- Shows a jack's rating and serial data on the front of its housing.
- Datum: the housing's mounting face, on the axis of its 128 mm round body.
- Fixing points: two holes for 2.5 mm grooved rivets, 46 mm above the datum, 31° either side of the front.
- Free height on the round surface: 18 to 104 mm above the datum.
- Painted iron underneath, up to 80 °C, with grease and workshop dust.
- No load. It must stay readable and lie close to the surface.
- 300 a year.

The plate has to follow a 64 mm radius, so it is cut flat by laser and then rolled. Aluminium 5052-H32, 0.5 mm thick, bends easily to that curve. Left bare, it stands up to grease and handling.

It spans 68° of the body, about 76 mm along the curve, and is 36 mm high. That carries the rivets near its ends and leaves the middle free for text. The plate sits between 28 and 64 mm above the mounting face, well inside the free height.

The two holes are 2.8 mm for the 2.5 mm rivets, which leaves a little room for error in the rolling. About 2 mm of metal remains between each hole and the end of the plate.

The model, in CadQuery:

```python
"""Nameplate. Rolled to the housing's radius about z, facing -y.

z = 0 is the plate's mid-height, 46 mm above the housing's mounting face.
"""

import cadquery as cq

HOUSING_D = 128
LABEL_H = 36
LABEL_ARC = 68
LABEL_T = 0.5
LABEL_HOLE_D = 2.8
RIVET_ARC = 62
RIVET_L = 6
RIVET_ANGLES = [-90 - RIVET_ARC / 2, -90 + RIVET_ARC / 2]

label = (
    cq.Workplane("XZ")
    .moveTo(HOUSING_D / 2, 0)
    .rect(LABEL_T, LABEL_H, centered=(False, True))
    .revolve(LABEL_ARC, (0, 0, 0), (0, 1, 0))
    .rotate((0, 0, 0), (0, 0, 1), -90 - LABEL_ARC / 2)
)

rivet_hole = (
    cq.Workplane("YZ", origin=(HOUSING_D / 2 + LABEL_T, 0, 0))
    .circle(LABEL_HOLE_D / 2)
    .extrude(-RIVET_L)
)
for angle in RIVET_ANGLES:
    label = label.cut(rivet_hole.rotate((0, 0, 0), (0, 0, 1), angle))

result = label
```
